A servo motor turns a robot's swivel axis through this pinion. Heights are measured down from the motor's flange. The motor shaft is 19 mm in diameter and 35 long, with a key 6 wide that stands 2.5 over the shaft from 7 to 27 mm down. The driven wheel has 75 teeth of module 1.5, lies 66 to 80 mm down, and its axis is 72 mm away. A 35 x 47 x 7 ball bearing sits in the housing 41 to 48 mm down; the hole above it is 50 mm wide and the one below 41, and the pinion enters from above with the motor. It carries up to 7 N m at peak and runs at 4,350 rpm in grease. The yearly need is 150.

A centre distance of 72 mm with 75 teeth leaves 21 for the pinion: 1.5 × (75 + 21) / 2 = 72. At 7 N m the tooth force is 7 / 0.01575 = 444 N. The teeth are 16 mm wide, 1 mm past the wheel on each side.

They sit far below the motor, so a bearing stands just above them and cuts their overhang from 73 to 28.5 mm. Their side load is 444 / cos 20° = 473 N, and the motor shaft still steadies the hub at its top end, 6 mm down, with about 473 × 28.5 / 38.5 = 350 N, which the motor's catalogue must allow. Its journal is 35 mm and the teeth are 34.5 over their tips, so the bearing slides on over the teeth, up to the shoulder of the 38 mm hub. The neck between is 26 mm.

The hub has a 19 mm bore, 30 deep, with a keyway. An M5 set screw opposite the key stops the pinion from creeping down.

It is turned and hobbed from 42CrMo4, its teeth are induction hardened, and the journal is ground.

The model, in CadQuery:

```python
"""Swivel pinion, about its own axis. z runs up from the robot's foot, so the motor's flange lies at z = 246."""

import math
import cadquery as cq

SEAT_FIT = 0.008
JOURNAL = 35 + SEAT_FIT  # 6807
MOTOR_SHAFT = 19
KEY_WIDTH, KEY_END = 6, 27  # DIN 6885: width, its far end from the flange
SWIVEL_MODULE = 1.5
PINION_TEETH = 21
BACKLASH = 0.02  # off each gear's teeth, in modules
GEAR_Z = 166
GEAR_WIDTH = 14
SWIVEL_MOTOR_Z = 246
PINION_RACE_Z = 198
PINION_D, PINION_HUB, PINION_TOP, PINION_SEAT, PINION_SCREW_Z = SWIVEL_MODULE * (PINION_TEETH + 2), 38, 240, 210, 226  # it is keyed, and has a bearing of its own over the teeth
KEYWAY_Z = SWIVEL_MOTOR_Z - KEY_END - 0.5
GEAR_START, GEAR_END = GEAR_Z - 1, GEAR_Z + GEAR_WIDTH + 1

# The turned profile as (radius, z), with its chamfers
PINION = [
    (0, GEAR_START),
    (PINION_D / 2 - 0.5, GEAR_START),
    (PINION_D / 2, GEAR_START + 0.5),
    (PINION_D / 2, GEAR_END),
    (13, GEAR_END),
    (13, PINION_RACE_Z - 1),
    (JOURNAL / 2 - 0.3, PINION_RACE_Z - 1),
    (JOURNAL / 2, PINION_RACE_Z - 0.7),
    (JOURNAL / 2, PINION_RACE_Z + 7),
    (PINION_HUB / 2, PINION_RACE_Z + 7),
    (PINION_HUB / 2, PINION_TOP - 0.5),
    (PINION_HUB / 2 - 0.5, PINION_TOP),
    (MOTOR_SHAFT / 2 + 0.5, PINION_TOP),
    (MOTOR_SHAFT / 2, PINION_TOP - 0.5),
    (MOTOR_SHAFT / 2, PINION_SEAT),
    (0, PINION_SEAT),
]


def polar(r, angle):
    return r * math.cos(math.radians(angle)), r * math.sin(math.radians(angle))


def involute(base, q):
    a = math.acos(min(base / q, 1))
    return math.tan(a) - a


def hob(body, module, teeth, start, end):
    """Cuts involute gaps, with a tooth on the x axis."""
    r, angle = module * teeth / 2, math.radians(20)
    base, root, top = r * math.cos(angle), r - 1.25 * module, r + 1.2 * module
    low = root + 0.35 * module

    def half(q):
        return math.degrees((math.pi / 2 + BACKLASH) * module / (2 * r) - involute(base, r) + involute(base, q))

    def flank(s):
        return [polar(q, s * half(q)) for q in (low + (top - low) * k / 4 for k in range(5))]

    a, b = flank(-1), flank(1)
    heel = polar(root, 0.25 * half(low))[0]
    gap = (
        cq.Workplane("XY", origin=(0, 0, start - 0.5))
        .moveTo(*a[0])
        .spline(a[1:], includeCurrent=True)
        .lineTo(*b[-1])
        .spline(b[-2::-1], includeCurrent=True)
        .threePointArc((heel, 0), a[0])
        .close()
        .extrude(end - start + 1)
    )
    for k in range(teeth):
        body = body.cut(gap.rotate((0, 0, 0), (0, 0, 1), 360 * (k + 0.5) / teeth))
    return body


pinion = cq.Workplane("XZ").polyline(PINION).close().revolve(360, (0, 0, 0), (0, 1, 0))

keyway = (
    cq.Workplane("XY", origin=(9, 0, KEYWAY_Z))
    .rect(12, KEY_WIDTH)
    .extrude(PINION_TOP - KEYWAY_Z + 0.5)
    .edges("|Z")
    .fillet(2.85)
)

# M5 thread, drawn at the major diameter, from the -X side into the bore
screw = cq.Workplane("YZ", origin=(0, 0, PINION_SCREW_Z)).circle(5 / 2).extrude(-PINION_HUB / 2 - 1)

pinion = pinion.cut(keyway).cut(screw)
result = hob(pinion, SWIVEL_MODULE, PINION_TEETH, GEAR_START, GEAR_END)
```
